- Base of a carriage that shifts sideways in a laboratory instrument and carries a tall column with two lifts.
- Datum: the rail runner's top face; x along the travel from the carriage's middle, y to the rear from the rail's centre line.
- Runner below: M3 threads at x = 2.5 and 27.5, y = ±12.5, only 4 mm deep. Under the runner's top face there are 16 mm down to the floor.
- Column above: a foot 10 mm thick, centred on x = 37, from y = -48 to 56, with M5 threads at y = ±35.
- Two fixed stop pins at y = 35 have their near sides at x = -38 and 93 and end 6 mm above the datum. They must stop this part after 8 mm to the left and 48 mm to the right.
- A sheet shutter is screwed on at the front, 47 mm ahead of the datum (M3 at x = -1 and 35), and a cover at the left (M3 at y = -30), all at z = 4.
- Worst load: 120 N upward at x = -97, y = -116, through the column.
- 300 a year.

The stops fix the length: the ends must stand at x = -30 and 45, so the plate is 75 mm long and its own edges meet the pins. In depth it is 102 mm, nearly the column's whole foot.

I mill it from 6061, 8 mm thick. That leaves room for M3 threads in the edges, for shutter and cover. The runner's threads are shallow, so its screws are sunk 3 mm: an M3 x 8 then reaches 3 mm into the runner and its head lies flush.

The hard point is the column's thin foot. A load of 120 N at x = -97 has a lever of 134 mm to the foot's middle, or 16 N m. The foot can only lever over 5 mm, so the two screws share about 3.2 kN. The load also pulls 116 mm ahead of the rail. Those 14 N m, over the 70 mm between the screws, shift 0.2 kN from the rear one to the front one, which takes about 1.9 kN with its half of the 120 N. The M5 screws carry that. They go in from below, where their heads have room. In the plate the 16 N m, across the section through those holes, give about 17 MPa, and the 14 N m twist it with some 8 MPa of shear: little for 6061.

The model, in CadQuery:

```python
"""Carriage plate. The brief's datum lies at x = 0, y = 200, z = 60.5 here."""

import cadquery as cq

BASE_Z = 38.5
BASE_T = 6
FLOOR = BASE_Z + BASE_T
RAIL_Y = 200
PLATE_T, COLUMN_X, COLUMN_Y = 8, (32, 42), (152, 256)
PLATE_X = (-30, 45)
BLOCK_X = 15
BLOCK_H, ACROSS, ALONG = 16, 25, 25  # MGN15
CARRIAGE_Z = FLOOR + BLOCK_H
COLUMN_Z = CARRIAGE_Z + PLATE_T
THREAD_PITCH = {3: 0.5, 4: 0.7, 5: 0.8}
CLEARANCE = {2.9: 3.4, 3: 3.4, 3.5: 4, 4: 4.5, 4.2: 4.5, 5: 5.5}


def tap(body, plane, spots, d, length):
    """Tapped 1.5 pitches past the screw's tip and drilled 2 further."""
    pitch = THREAD_PITCH[d]
    return (
        body.copyWorkplane(cq.Workplane(plane))
        .pushPoints(spots)
        .cboreHole(d - pitch, d, length + 1.5 * pitch, length + 3.5 * pitch)
    )


plate_y = (COLUMN_Y[0] + 1, COLUMN_Y[1] - 1)
middle_z = CARRIAGE_Z + PLATE_T / 2

plate = (
    cq.Workplane("XY", origin=(PLATE_X[0], plate_y[0], CARRIAGE_Z))
    .box(PLATE_X[1] - PLATE_X[0], plate_y[1] - plate_y[0], PLATE_T, centered=False)
    .edges("|Z")
    .fillet(2)
)

# Carriage screws
plate = (
    plate.copyWorkplane(cq.Workplane("XY", origin=(BLOCK_X, RAIL_Y, COLUMN_Z)))
    .rarray(ALONG, ACROSS, 2, 2)
    .cboreHole(CLEARANCE[3], 1.5 * 3 + 2, 3)
)

# Column screws
plate = (
    plate.copyWorkplane(cq.Workplane("XY", origin=(0, 0, COLUMN_Z)))
    .pushPoints([(sum(COLUMN_X) / 2, y) for y in (165, 235)])
    .hole(CLEARANCE[5])
)

# Shutter and cover screws, 6 long, each through a sheet 1 thick
plate = tap(plate, cq.Plane.named("XZ", (0, plate_y[0], middle_z)), [(-1, 0), (35, 0)], 3, 6 - 1)
plate = tap(plate, cq.Plane.named("ZY", (PLATE_X[0], 170, middle_z)), [(0, 0)], 3, 6 - 1)

result = plate
```
